A phone clamp turns on a ball at the top of a plastic arm; this is the ball and its link to the arm. Datum: ball centre, z toward the arm, in mm. The clamp's sprung fingers are made for a 17 mm ball and grip it from its equator to z 2.9, and end at z 3.9; on the other side a seat bears on it from z -4.5 to -6.5 and leaves the pole free. A nut round the fingers ends at z 5.3 with a 17.4 mm mouth, and the clamp must tilt 20 degrees each way. The arm offers a flat boss, 12 across, at z 9.1, with a square pocket 5.8 wide and 2.8 deep, then a 3.2 hole whose screw-head seat is at z 13.7. Turning the phone against the locked fingers loads the part with 0.3 N·m about any axis. 50,000 a year.

Locked fingers squeeze the ball for months, so it needs a stiff plastic that creeps little: PA6 with 30% glass, moulded in one piece with its stem.

The stem is 8.4 mm across where it meets the arm. With its screw hole the section has 58 mm³, so 0.3 N·m bends it at 5 MPa, and it leaves the nut's 17.4 mm mouth room to tilt. A 5.6 mm square spigot, 2.6 mm long, keys it against twisting. A 2.9 × 9.5 mm screw from behind the arm holds it, with 6.7 mm of its length in the stud's hole; its point takes up part of that, which leaves 5.2 mm of full thread.

A solid 17 mm ball would sink as it cools and go out of round, so it is hollowed from the clamp's side, which leaves about 3.5 mm of wall at the equator. That side is cut flat at z -6, which leaves the seat 1.5 of its 2 mm of height with the joint straight; at full tilt one side of the seat runs empty. The mould parts at the equator and feeds at the spigot's end, so no gate scar lies on the ball.

CAD program (CadQuery, mm):

```python
"""Ball stud. Origin: the ball's centre; the stem points along z."""

import cadquery as cq

BALL_SCREW = (2.9, 9.5)
BALL_D = 17
STEM_D, STEM_END = 8.4, 9.1
SPIGOT_W, SPIGOT_L = 5.6, 2.6


stem = (
    cq.Workplane("XY", origin=(0, 0, 6))
    .circle((STEM_D + 0.1) / 2)
    .extrude(STEM_END - 6, taper=1)
)

spigot = (
    cq.Workplane("XY", origin=(0, 0, STEM_END))
    .rect(SPIGOT_W, SPIGOT_W)
    .extrude(SPIGOT_L)
    .edges("|Z")
    .fillet(0.5)
    .faces(">Z")
    .edges()
    .chamfer(0.3)
)

flat = cq.Workplane("XY", origin=(0, 0, -9)).rect(18, 18).extrude(3)

profile = (
    cq.Sketch()
    .polygon([(0, -7), (5.1, -7), (4.9, 2), (2, 5), (0, 5), (0, -7)])
    .vertices(cq.selectors.NearestToPointSelector((4.9, 2, 0)))
    .fillet(3)
    .reset()
)
hollow = cq.Workplane("XZ").placeSketch(profile).revolve(360, (0, 0, 0), (0, 1, 0))

bore = cq.Workplane("XY").circle(0.85 * BALL_SCREW[0] / 2).extrude(20)

result = (
    cq.Workplane("XY")
    .sphere(BALL_D / 2)
    .union(stem)
    .union(spigot)
    .cut(flat)
    .cut(hollow)
    .cut(bore)
)
```
